This plate is the floor of a six-armed spraying drone's body; 1,000 are needed a year. From its centre, with the nose toward -y and arms every 60 degrees from +x, it holds at each arm a root clamp by M4 screws 118 and 152 mm out, 23 mm anticlockwise and 17 mm clockwise of the arm's axis, with 4 mm dowels at 135 mm, and an M3 arm stop at 107 mm; four leg sockets at (±106.4, ±66), each by four M4 screws on a 28 mm square; M3 board posts at 64 mm radius, 30 degrees off the arms; M3 shell posts at (±35, ±140) and (±100, -102); and a camera bracket at (±13, -142). Battery leads rise through the middle, and 14 mm grommets sit at (0, 132), (98, ±17) and (-98, 17). Each arm pulls outward with 2.1 kN, each leg down with 140 N, and the shell's wall is 164 mm out at the arms.

The six arms pull outward in the plane of the plate, so it works as a ring in tension, and a thin flat sheet is enough. Six equal pulls of 2.1 kN put about 2.1 kN round the ring. On some 85 mm of net width and 2 mm of thickness that is under 15 MPa on average, so the stress collects at the holes. There the strength of 7075-T6 helps.

All features are holes and an outline, so the plate is laser-cut in one go and anodised against spray. Dowel holes are 4.15 mm, which places each clamp within 0.15 mm; screws get 4.5 and 3.4 mm.

A 104 mm opening passes the battery leads and still leaves over 10 mm of metal inside the board posts' holes. The edge runs 159 mm out at the arms, 5 mm clear of the shell. Round the leg sockets the sheet stays closed except for their screws.

The part in build123d (millimetres):

```python
"""Lower plate."""

import math
from build123d import *

ARM_Z = 527
ARM_COUNT = 6
CLEAR = {3: 3.4, 4: 4.5, 5: 5.5, 6: 6.6}
DECK_T = 2
DECK_GAP = 46
LOWER_Z = ARM_Z - DECK_GAP / 2 - DECK_T
PLATE_R = 159
PLATE_LOBE = 38
LOWER_WAIST = 161
PLATE_CORNER = 6
HATCH_POST_R = 64
POSTS = [(s * x, y) for x, y in ((35, -140), (100, -102), (35, 140)) for s in (1, -1)]
LEAD_WAY_D = 104
TAIL_WAY = (0, 132)
SIDE_WAY = (98, 17)
WAY_D = 14
CAMERA_Y = -160
BRACKET_HOLES = 13
BRACKET_FOOT_HOLE = 18
ARM_START = 110
CLAMP_R = (118, 152)
CLAMP_SCREW_Y = -17
CLAMP_BOLT_Y = 23
DOWEL_HOLE = 4.15
ARM_STOP_D = 6
SKID_X = 284
FOOT_R = 14
LEG_LEAN = 20
LEG_Y = 66
SOCKET_BOLT = 14
LEG_TOP = (LOWER_Z - FOOT_R) / math.cos(math.radians(LEG_LEAN))
SOCKET_X = SKID_X - LEG_TOP * math.sin(math.radians(LEG_LEAN))
CUT = Mode.SUBTRACT


def polar(r, degrees):
    return r * math.cos(math.radians(degrees)), r * math.sin(math.radians(degrees))


def ring(r, count, first=0):
    return [polar(r, first + 360 * k / count) for k in range(count)]


def outline(points, corner=0, on=Plane.XY, inset=0):
    """A closed outline, with rounded corners, as a sketch on a plane."""
    with BuildSketch() as sketch:
        area = sum(a[0] * b[1] - a[1] * b[0] for a, b in zip(points, [*points[1:], points[0]]))
        Polygon(*(points if area > 0 else points[::-1]), align=None)
        if inset:
            offset(amount=-inset, kind=Kind.INTERSECTION)
        if corner:
            fillet(sketch.vertices(), corner)
    return on * sketch.sketch


def around(points):
    """Points given beside one arm, repeated at all six."""
    return [tuple(Vector(*p).rotate(Axis.Z, 60 * k))[:2] for k in range(ARM_COUNT) for p in points]


DOWEL_R, ARM_STOP_R = sum(CLAMP_R) / 2, ARM_START - ARM_STOP_D / 2
LOWER_SCREWS = around([(r, y) for r in CLAMP_R for y in (CLAMP_BOLT_Y, CLAMP_SCREW_Y)])
LEG_TOPS = [(s * SOCKET_X, e * LEG_Y) for s in (1, -1) for e in (-1, 1)]
SOCKET_BOLTS = [(x + a * SOCKET_BOLT, y + b * SOCKET_BOLT) for x, y in LEG_TOPS for a in (1, -1) for b in (1, -1)]
LOWER_WAYS = [TAIL_WAY, (SIDE_WAY[0], -SIDE_WAY[1]), SIDE_WAY, (-SIDE_WAY[0], SIDE_WAY[1])]  # status lamp, radar and both pumps
HATCH_POSTS, ARM_STOPS = ring(HATCH_POST_R, 6, 30), ring(ARM_STOP_R, ARM_COUNT)
BRACKET_BOLTS = [(s * BRACKET_HOLES, CAMERA_Y + BRACKET_FOOT_HOLE) for s in (1, -1)]
LOWER_DOWELS = around([(DOWEL_R, CLAMP_BOLT_Y), (DOWEL_R, CLAMP_SCREW_Y)])
LOWER_HOLES = {CLEAR[4]: LOWER_SCREWS + SOCKET_BOLTS, CLEAR[3]: POSTS + HATCH_POSTS + ARM_STOPS + BRACKET_BOLTS, DOWEL_HOLE: LOWER_DOWELS}


def deck_outline(waist):
    return outline(around([(PLATE_R, -PLATE_LOBE), (PLATE_R, PLATE_LOBE), polar(waist, 22), polar(waist, 38)]), PLATE_CORNER)


def lower_plate_shape():
    with BuildSketch() as s:
        add(deck_outline(LOWER_WAIST))
        Circle(LEAD_WAY_D / 2, mode=CUT)
        with Locations(LOWER_WAYS):
            Circle(WAY_D / 2, mode=CUT)
    return s.sketch


shape = lower_plate_shape()
holes = LOWER_HOLES
thick = DECK_T

with BuildPart() as p:
    extrude(shape, thick)
    for d, places in holes.items():
        with Locations(places):
            Hole(d / 2)

result = p.part
```
